Design the shell that covers a gloved fingertip in a passive exoskeleton and passes a press of 50 N along its nose, or 20 N across it, back to a hinge at the end knuckle. With the knuckle's axis as datum (x forward, z to the back of the finger), the gloved finger is 19 mm wide at the knuckle and ends at x = 30.5; the segment behind has cheeks of 5.8 mm radius, from 12.9 mm out from the middle plane, and stop faces above the axis that take 0.7 N m at 7° of flexion, and the tip must curl to 80°. A soft, replaceable pad covers the underside from x = 17 to the nose, with a 1 mm flange that reaches 2.2 mm behind the shell's edge and two studs (neck 2.4, head 3.6 mm) at x = 14, z = −6.7, pointing to the palm, and x = 31, z = 5.8, pointing up; steel posts with 3.52 mm shanks and flatted heads, 7 mm across, 5 over the flats and 0.5 thick, carry the hinge, and the yearly need is 800.

The pad takes away the underside, so the roof alone must carry the nose. Behind the window I keep a closed ring. Over the window the 1.2 mm wall grows inward by up to about 0.7 mm at the flanks, between x = 14 and 21, so the outside stays slim.

PA12 printed in powder suits this closed, curved form at 800 a year. Two lugs, 2.8 mm thick and 19.6 mm apart, are reamed in line to 3.5 mm for the posts, whose heads are keyed in pockets 0.6 mm deep. The stop shoulders meet about 6 mm above the axis: 704 / 2 / 6 = 59 N each.

The pad's studs need firm seats, so there is a flat floor at the heel and a solid nose, each with a 2.6 mm drilled hole. The 3.6 mm heads catch by 0.5 mm all round. The slots behind the holes open to the rear, so loose powder falls out.

The part in CadQuery (millimetres):

```python
"""Finger tip."""

import math
import cadquery as cq

STOP = 7  # every hinge meets its stop this far short of straight
DIP_ROOM = 9.8
DIP_CHEEK = 5.8
DIP_EYE = 4.4
DIP_LUG = 2.8
GAP = 0.3  # between printed faces that pass; also the cheek's end play to the lug
STOP_R = 0.8  # between a lug's eye and its stop shoulder
HEEL = -80  # angle of the lug's lower shoulder, which ends the flexion
LEAD, BREAK = 0.3, 0.15  # lead-ins, and broken edges
LUG_BORE = 3.5
POST_HEAD_D = 7
POST_FLATS = 5
POST_SINK = 0.6
SEAT_PLAY = 0.25  # round the heads in their printed seats
WALL, EDGE_R = 1.2, 0.3
STIFFENING, STIFFENING_RAMP = 0.8, (14, 21)  # over the pad's window a tip's wall grows inward, by so much at the flanks for a half width of 11.9, and in proportion where it is narrower; from which x to which it rises
VENT, VENT_R, VENT_WEB, VENT_SHIFT = 4.3, 0.3, 0.2, (1.9, 3.7)  # side of a triangle, and the radius of its corners; distance between two points before they are rounded; the third one's step from the first
NAIL_VENTS = (26.5, 0)
PLATE_BLEND, PLATE_CROWN = 4.5, 45  # a side plate runs out into the oval over this height, and is crowned with this radius
OVER = 25  # half the length of a cut right across a unit
TIP_ROOT = [
    (-7, 12.1, -8.6, 10.4, 1, 3, 15.2, 5),
    (3, 12.1, -8.6, 10.4, 1, 2.8, 15.1, 5),
    (8, 12, -8.6, 10.4, 1, 2.5, 14.1, 3),
    (13, 11.9, -8.7, 10.4, 1.5, 2.4, 12.4, 2),
]
TIP_ROOT_ROOM = [  # the thick flanks are dished at half height, ahead of the lugs
    (-8, DIP_ROOM, -7.6, 9, 0.5, 2.6),
    (3, DIP_ROOM, -7.6, 9, 0.5, 2.6),
    (8, 10.4, -7.4, 9.1, 1, 2.6, 11.3, 1.5),
]
THIMBLE = [
    (13, 11.9, -8.7, 10.4, 1.5, 2.4),
    (18, 11.5, -8.9, 10.3, 2.4, 2.4),
    (22, 11, -8.5, 10.1, 3.4, 2.4),
    (26, 10.1, -7.2, 9.8, 4.4, 2.4),
    (29.5, 8.7, -5.1, 9.4, 5.1, 2.4),
    (32.3, 6.7, -1.8, 9, 5.9, 2.4),
    (34.2, 4.2, 2, 8.5, 6.5, 2.3),
    (35, 2.2, 4.9, 7.9, 6.9, 2.2),
    (35.2, 0.6, 6.8, 7.4, 7.2, 2),
]
TIP_BROW = [(12.9, 12), (12.4, 10.5), (11.4, 9), (9.6, 7.3), (7, 6.2), (3, 6.3), (-1, 6.5)]
TIP_THROAT = [(-0.5, -5.6), (4, -5.6), (7.2, -6.1), (9.6, -7.1), (11.9, -8.6), (12.9, -11)]
FINGER_WINDOW = [(39, 4.6), (35.5, 5.2), (32.6, 5.7), (29, 5.9), (26, 5.7), (23, 4.7), (20.4, 2.8), (18.2, -0.3), (17.1, -3.9), (16.9, -7), (17.3, -13)]
SWELL, SWELL_SPAN = [(-1.6, 0.6), (-1.6, -0.3), (0.2, -0.3), (1.8, 0.3), (0.2, 0.6)], (18.5, 26.5)  # the swell over a finger's window: its section, and from which x to which
RECESS_DEPTH = 4.8  # over which a recess opens
EYE_BLANK = 5.6  # the rim passes this far beyond a lug's axis, before its eye is cut
TIP_RECESS = (54, -8, -55, 0.7, 6)
FINGER_STUDS = ((14, -6.7), (31, 5.8))
STUD_HOLE = 2.6
STUD_GRIP = 1
STUD_SLOT, STUD_ROOM = 4.1, 1.3  # width and height of the slot for its head, open to the rear so that the powder falls out
HEEL_SEAT, NOSE_SEAT = 2, 2.3  # how far the two seats reach behind their holes


def polar(r, angle, x=0):
    return x + r * math.cos(math.radians(angle)), r * math.sin(math.radians(angle))


def section(x, half, z0, z1, mid, above, plate, reach, below):
    """The outline across the finger: an oval, with a flat plate raised on each side."""
    fine = []
    for k in range(241):
        t = math.pi * (k / 240 - 0.5)
        n = above if t > 0 else below
        y = half * abs(math.cos(t)) ** (2 / n)
        z = mid + (z1 - mid if t > 0 else z0 - mid) * abs(math.sin(t)) ** (2 / n)
        if plate > half:
            f = min(max((reach + PLATE_BLEND - abs(z)) / PLATE_BLEND, 0), 1)
            y += (plate - z * z / (2 * PLATE_CROWN) - y) * f * f * (3 - 2 * f) * math.tanh(2 * (plate - half))
        fine.append(cq.Vector(x, y, z))
    run = [0]
    for a, b in zip(fine, fine[1:]):
        run.append(run[-1] + (b - a).Length)
    side = []
    for k in range(1, 16):
        s = run[-1] * k / 16
        i = sum(length <= s for length in run) - 1
        side.append(fine[i] + (fine[i + 1] - fine[i]) * ((s - run[i]) / (run[i + 1] - run[i])))
    points = [*side[7:], cq.Vector(x, 0, z1), *(cq.Vector(x, -p.y, p.z) for p in reversed(side)), cq.Vector(x, 0, z0), *side[:7]]
    return cq.Wire.assembleEdges([cq.Edge.makeSpline(points, periodic=True, parameters=list(range(len(points) + 1)))])


def even(rows, count):
    """Rows at even steps, on curves that pass through the given ones and never overshoot them."""
    steps = [math.dist(a[:4], b[:4]) for a, b in zip(rows, rows[1:])]
    rates = [[(v - u) / h for u, v in zip(a, b)] for a, b, h in zip(rows, rows[1:], steps)]
    slopes = [rates[0], *([2 * p * q / (p + q) if p * q > 0 else 0 for p, q in zip(a, b)] for a, b in zip(rates, rates[1:])), rates[-1]]
    out = []
    for i in range(count):
        s, k = i * sum(steps) / (count - 1), 0
        while k < len(steps) - 1 and s > steps[k]:
            s, k = s - steps[k], k + 1
        t, h = s / steps[k], steps[k]
        out.append([(1 + 2 * t) * (1 - t) ** 2 * a + t * (1 - t) ** 2 * h * p + t * t * (3 - 2 * t) * b + t * t * (t - 1) * h * q for a, b, p, q in zip(rows[k], rows[k + 1], slopes[k], slopes[k + 1])])
    return out


def body(rows):
    """A smooth solid along x through the rows."""
    rows = [(*r, *(r[1], 2, r[5])[len(r) - 6:]) for r in rows]
    rows = even(rows, round(sum(math.dist(a[:4], b[:4]) for a, b in zip(rows, rows[1:])) / 2) + 2)
    return cq.Workplane(obj=cq.Solid.makeLoft([section(*r) for r in rows]))


def sunk(rows, depth):
    """The rows of a thimble with its sides, back, floor and nose moved inward by depth."""
    first, nose = rows[0][0], rows[-1][0]
    less = lambda size: size - depth * math.tanh(size / 3)
    return [(x - depth * ((x - first) / (nose - first)) ** 3, less(half), mid - less(mid - z0), mid + less(z1 - mid), mid, n) for x, half, z0, z1, mid, n in rows]


def stiffened(thimble):
    """The rows that a tip's room follows: flanks and nail draw in where the window leaves them alone to carry the nose."""
    start, end = STIFFENING_RAMP
    share = lambda x: 1 - STIFFENING / thimble[0][1] * min(max((x - start) / (end - start), 0), 1)
    return [(x, half * share(x), z0, mid + (z1 - mid) * share(x), mid, n) for x, half, z0, z1, mid, n in thimble]


def between(rear, front):
    """All that lies between a curved rim and a straight one, seen from the side."""
    return (
        cq.Workplane("XZ", origin=(0, OVER, 0))
        .spline(rear)
        .lineTo(*front[-1])
        .lineTo(*front[0])
        .close()
        .extrude(2 * OVER)
    )


def opening(window):
    """All that lies below and in front of a pad's window, seen from the side."""
    return between(window, [(window[0][0] + 1, window[-1][1] - 1), (window[-1][0] + 1, window[-1][1] - 1)])


def near_half(part):
    """What lies on the near side of the middle."""
    return part.intersect(cq.Workplane("XZ").box(4 * OVER, 4 * OVER, 2 * OVER, centered=(True, True, False)))


def half_shell(skin, room, rear, front, seats):
    """The near half of a segment's wall, between two rounded rims; seats stand into its room."""
    wall = body(skin).cut(body(room).cut(seats)).intersect(between(rear, front))
    return near_half(wall.faces("%EXTRUSION").edges().fillet(EDGE_R))


def lug_pockets(room, lug, cheek, eye, recess):
    """What a hinge takes out of the near half of the segment that carries the lugs; their root lies toward +x."""
    top, leave, heading, opens, blend = recess

    # the eye, between the two stop shoulders
    start, end = 90 + STOP, 360 + HEEL
    middle = (start + end) / 2
    around = (
        cq.Workplane("XZ")
        .moveTo(*polar(eye, start))
        .lineTo(*polar(2 * cheek, start))
        .threePointArc(polar(2 * cheek, middle), polar(2 * cheek, end))
        .lineTo(*polar(eye, end))
        .threePointArc(polar(eye, middle), polar(eye, start))
        .close()
        .extrude(OVER)
        .edges(cq.NearestToPointSelector((0, -OVER / 2, eye)))
        .fillet(STOP_R)
        .edges(cq.NearestToPointSelector((0, -OVER / 2, -eye)))
        .fillet(GAP)
    )

    # recess for the cheek, running out toward the palm
    outlines = []
    for flare in (0, 2 * opens):
        r = cheek + GAP + flare
        corner = polar(r, leave + 3 * flare)
        run = polar(2 * cheek, heading)
        palm = (corner[0] + run[0], corner[1] + run[1])
        outlines.append(
            cq.Sketch()
            .arc(polar(r, top), polar(r, top / 2), corner)
            .segment(palm)
            .segment((palm[0], -3 * cheek))
            .segment((-2 * cheek, -3 * cheek))
            .segment((-2 * cheek, 2 * cheek))
            .segment((polar(r, top)[0], 2 * cheek))
            .close()
            .assemble()
            .vertices(cq.NearestToPointSelector((*corner, 0)))
            .fillet(blend)
            .reset()
        )
    cheek_recess = (
        cq.Workplane("XZ", origin=(0, -room - lug, 0))
        .placeSketch(outlines[0], outlines[1].moved(cq.Location(cq.Vector(0, 0, RECESS_DEPTH))))
        .loft(ruled=True)
    )

    # pocket that keys the post's head, long in the direction in which the stop pulls on it
    seat, r = room + POST_SINK, LUG_BORE / 2
    key = (
        cq.Workplane("XZ")
        .circle(POST_HEAD_D / 2 + SEAT_PLAY)
        .extrude(seat)
        .intersect(cq.Workplane("XZ").rect(OVER, POST_FLATS + 2 * SEAT_PLAY).extrude(seat))
    )

    # the post's bore, with a lead-in
    bore = (
        cq.Workplane("XY")
        .polyline([(0, -seat), (r + BREAK, -seat), (r, -seat - BREAK), (r, -OVER), (0, -OVER)])
        .close()
        .revolve(360, (0, 0, 0), (0, 1, 0))
    )
    return around.union(cheek_recess).union(key).union(bore)


def vents(place):
    """Three triangles: two point to point, and a third beside them."""
    r = VENT / math.sqrt(3)
    first = (-r - VENT_WEB / 2, 0)
    return (
        cq.Workplane(cq.Plane((*place, 0), (0, 1, 0), (0, 0, 1)))
        .pushPoints([first, (first[0] + VENT_SHIFT[0], VENT_SHIFT[1])])
        .polygon(3, 2 * r)
        .transformed(rotate=(0, 0, 180))
        .pushPoints([first])
        .polygon(3, 2 * r)
        .extrude(OVER)
        .edges("|Z")
        .fillet(VENT_R)
    )


def round_end(x, r, start, end, steps=8):
    return [polar(r, start + (end - start) * k / steps, x) for k in range(steps + 1)]


def lining(thimble, depth):
    """A thimble's rows at that depth, carried on backward past the pad's flange."""
    rows = sunk(thimble, depth)
    return [(rows[0][0] - 8, *rows[0][1:]), *rows]


def skin_at(thimble, depth):
    """The face at that depth."""
    return max(body(lining(thimble, depth)).faces().vals(), key=lambda f: f.Area())


def rim_planes(thimble, window, count=24):
    """Planes square to the near half of a window's inner edge, from nose to heel: x runs along the wall, away from the window."""
    cap = near_half(body(lining(thimble, WALL)).cut(opening(window)))
    skin = max(cap.faces("%BSPLINE").vals(), key=lambda f: f.Area())
    edge = cq.Wire.assembleEdges(cap.faces("%EXTRUSION").edges().filter(lambda e: e.Center().y < -0.001).vals())
    backward = edge.positionAt(0).x < edge.positionAt(1).x
    planes = []
    for k in range(count):
        u = (k + 0.5) / count
        if backward:
            at, way = edge.positionAt(1 - u), edge.tangentAt(1 - u) * -1
        else:
            at, way = edge.positionAt(u), edge.tangentAt(u)
        planes.append(cq.Plane(at, way.cross(skin.normalAt(at)), way))
    return planes


def rim_sections(thimble, planes, corners):
    """A section laid on the wall in each of the planes. Corners: way from the window's edge, depth below the skin."""
    skins = {depth: skin_at(thimble, depth) for depth in {depth for _, depth in corners}}

    def laid(plane, way, depth):
        # the window's inner edge lies deeper than any corner, so the way to the skin is outward
        start, skin = plane.origin + plane.xDir * way, skins[depth]
        rise = skin.distance(cq.Vertex.makeVertex(*start.toTuple()))
        return (start + skin.normalAt(start).normalized() * rise).projectToPlane(plane)

    return [[laid(plane, way, depth) for way, depth in corners] for plane in planes]


def stud_places(studs):
    """Where the heel's and the nose's stud enter the shell; z points along the stud."""
    (heel_x, heel_z), (nose_x, nose_z) = studs
    return cq.Location((heel_x, 0, heel_z), (180, 0, 0)), cq.Location((nose_x, 0, nose_z))


def stud_seats(studs):
    """What stands into a tip's room for the two studs: a flat floor across the heel, and a solid nose."""
    (heel_x, heel_z), (nose_x, _) = studs
    rear, front = heel_x - HEEL_SEAT, heel_x + 3 * HEEL_SEAT
    return (
        cq.Workplane("XZ", origin=(0, OVER, 0))
        .polyline([(rear, heel_z), (rear - STUD_SLOT, heel_z - STUD_SLOT), (front, heel_z - STUD_SLOT), (front, heel_z)])
        .close()
        .moveTo(nose_x - NOSE_SEAT, 0)
        .rect(OVER, OVER, centered=False)
        .extrude(2 * OVER)
    )


def stud_hole():
    """A through hole with a lead-in, and behind it the slot in which the stud's head lies."""
    r = STUD_HOLE / 2
    slot = (
        cq.Workplane("XY", origin=(-STUD_SLOT / 4, 0, STUD_GRIP))
        .slot2D(1.5 * STUD_SLOT, STUD_SLOT)
        .extrude(STUD_ROOM)
    )
    return (
        cq.Workplane("XZ")
        .polyline([(0, -LEAD), (r + 2 * LEAD, -LEAD), (r, LEAD), (r, STUD_GRIP), (0, STUD_GRIP)])
        .close()
        .revolve(360, (0, 0, 0), (0, 1, 0))
        .union(slot)
    )


def tip_shell(root, root_room, thimble, brow, throat, window, studs, nail_vents, hinge, swell):
    """Thimble over the nail, with two lugs, and under the fingertip a window with a hole at each end for the pad's studs."""
    skin = root + [row for row in thimble if row[0] > root[-1][0]]
    room = root_room + sunk(stiffened(thimble), WALL)
    rear = brow + round_end(0, EYE_BLANK, 135, 225, 2) + throat
    front = [(2 * OVER, OVER / 2), (2 * OVER, -OVER / 2)]
    tip = (
        half_shell(skin, room, rear, front, stud_seats(studs))
        .union(swell)
        .cut(opening(window))
        .cut(lug_pockets(*hinge))
        .mirror("XZ", union=True)
    )
    for place in stud_places(studs):
        tip = tip.cut(cq.Workplane(obj=stud_hole().val().moved(place)))
    return tip.cut(vents(nail_vents))


planes = [plane for plane in rim_planes(THIMBLE, FINGER_WINDOW) if SWELL_SPAN[0] < plane.origin.x < SWELL_SPAN[1]]
swell = cq.Workplane(obj=cq.Solid.makeLoft([cq.Wire.makePolygon(ring, close=True) for ring in rim_sections(THIMBLE, planes, SWELL)]))

result = tip_shell(TIP_ROOT, TIP_ROOT_ROOM, THIMBLE, TIP_BROW, TIP_THROAT, FINGER_WINDOW, FINGER_STUDS, NAIL_VENTS, (DIP_ROOM, DIP_LUG, DIP_CHEEK, DIP_EYE, TIP_RECESS), swell)
```
